The back of a desk's hutch is closed by a row of 17 equal upright boards, and this is one of them. The row fills 1,638 mm between two side walls, and its front shows through the open bay. Measured down from the underside of the hutch's top, the boards are fixed to upper rails that reach at least 36 mm down, and to a lower rail from 801 to 872 mm. That rail has a cable notch whose upper edge is at 847 mm and must stay open. The rails lie 12 mm in from the rear edges of the walls, and nothing may stand out behind. Humidity runs from 30 to 65 percent, which moves timber about 1.5 percent across the grain, and no light may show through the seams. Forty desks a year make 680 boards.

Seventeen boards in 1,638 mm give a pitch of 96 mm. Oak then moves 1.4 mm per board, so I leave 1.5 mm at every seam. A plain butt joint would show that gap as a line of light, so the edges are shiplapped: a 5.5 mm lip on one side enters a rebate on the other, and 4 mm of overlap remains. The side walls set the width over the lip. Boards of 101 mm would make a row of 1,637 mm and leave 0.5 mm at each end, while an end board fixed along its middle can swell 0.8 mm toward the wall. Boards of 100 mm make a row of 1,636 mm and leave 1 mm.

The board is 100 mm wide over the lip and 12 mm thick, which fills the recess flush. Each lip is 6 mm, half the thickness. At 680 a year it pays to mould long lengths to one section and cut them to 845 mm. That length overlaps the lower rail by 44 mm and ends 2 mm above the notch.

Chamfers of 3 mm on the front edges form a V at each seam, which makes small differences in gap hard to see.

The model, in CadQuery:

```python
"""Back plank, drawn at its height above the floor; the underside of the hutch's top is at z = CEILING = 1657."""

import cadquery as cq

T = 19
PLANK_T, PLANK_PITCH, PLANK_W, PLANK_GAP, PLANK_V = 12, 96, 100, 1.5, 3  # shiplap, with room to swell at the seams and side walls
HEIGHT = 1676
CEILING = HEIGHT - T
BACK_PLANK_Z = 812


def plank_section():
    """Shiplap with a V at each seam; the face looks toward -y."""
    left, right, face = -PLANK_W / 2, PLANK_W / 2, PLANK_PITCH - PLANK_GAP
    lap, step = PLANK_W - face, -PLANK_T / 2
    return [(left, step), (left, PLANK_V - PLANK_T), (left + PLANK_V, -PLANK_T), (right - lap - PLANK_V, -PLANK_T),
            (right - lap, PLANK_V - PLANK_T), (right - lap, step), (right, step), (right, 0), (left + lap, 0), (left + lap, step)]


result = (
    cq.Workplane("XY", origin=(0, 0, BACK_PLANK_Z))
    .polyline(plank_section())
    .close()
    .extrude(CEILING - BACK_PLANK_Z)
)
```
